Behind a small door in an operator's console, this part stops the door, holds its seal and gives its latches something to pull on. Positions count from the middle of the door's opening.

- Panel: polypropylene, 10 mm thick, with an opening of 100 x 251 mm and 12 mm corners. The part sits on its back.
- Door: 96 x 247 x 10 mm, flush with the panel's front when shut. It swings outward on a pin at x = -49 mm, 4 mm in front of the panel.
- Seal: a soft foam ring 4 mm thick and 6 mm wide, 101 x 252 mm outside. The shut door should squeeze it by a quarter.
- Latches: two cams, 18 mm wide and 3 mm thick, at heights ±77.5 mm. Shut, they bear 20 mm behind the panel's front and reach x = 54 mm, the last 7 mm as a ramp. Open, cams and nuts stay within x = 36.2 mm.
- Room: 134 mm between the side walls.
- A hand must reach sockets behind the opening.
- Dry nitrogen inside, at room temperature.
- Quantity: 25 a year.

Panel and frame together must be 20 mm thick for the cams to bear on the frame's back, so the frame is 10 mm.

It is a ring, 118 x 269 mm outside and 80 x 231 mm inside. Outside the opening a 9 mm rim lies on the panel and is welded to it, with 8 mm left to each side wall for the weld. Inside, it reaches 10 mm into the opening. That laps a shut cam by 14 mm, of which 7 mm is flat and bears, and leaves 80 mm for the hand. It clears an open cam by about 4 mm with the door shut, but by only 1 mm as the door swings: the cam's back edge passes 89.2 mm from the hinge pin, and the lip's front edge lies 90.3 mm from it. So the frame must be lined up with the opening before it is welded.

The groove for the foam is 3 mm deep, so a door level with the panel's back squeezes 4 mm of foam to 3 mm. It is 5 mm wide against the foam's 6 mm, which holds the ring without glue. The lip inside it lies 1 mm lower than the rim, so the door meets foam and never the lip.

PP welds to the panel. Ring, groove and lip are routed from one side.

The model, in OpenSCAD:

```openscad
// Console door frame. x counts from the middle of the opening, y from the floor,
// 1231.5 below that middle. z = 0 is the panel's back; the frame lies behind it, down to z = -10.

$fn = 96;

WALL = 10;
DOOR_R = 12;
STOP_LAP = 10;
STOP_RIM = 9;
STOP_LIP = 5;
GASKET_T = 3;
SMALL_DOOR = [-50, 50, 1106, 1357];  // x0, x1, y0, y1
eps = 0.01;

function grown(opening, by) =
    [opening[0] - by, opening[1] + by, opening[2] - by, opening[3] + by];

// A rounded rectangle by its edges [x0, x1, y0, y1].
module span(edges, radius) {
    translate([edges[0] + radius, edges[2] + radius])
        offset(r = radius)
            square([edges[1] - edges[0] - 2 * radius,
                    edges[3] - edges[2] - 2 * radius]);
}

module door_seal(opening) {
    difference() {
        span(opening, DOOR_R);
        span(grown(opening, STOP_LIP - STOP_LAP), DOOR_R - STOP_LIP);
    }
}

module frame(opening) {
    difference() {
        translate([0, 0, -WALL])
            linear_extrude(WALL)
                difference() {
                    span(grown(opening, STOP_RIM), 5);
                    span(grown(opening, -STOP_LAP), 6);
                }
        translate([0, 0, -1])
            linear_extrude(1 + eps)
                span(opening, DOOR_R);
        translate([0, 0, -GASKET_T])
            linear_extrude(GASKET_T + eps)
                door_seal(opening);
    }
}

frame(SMALL_DOOR);
```
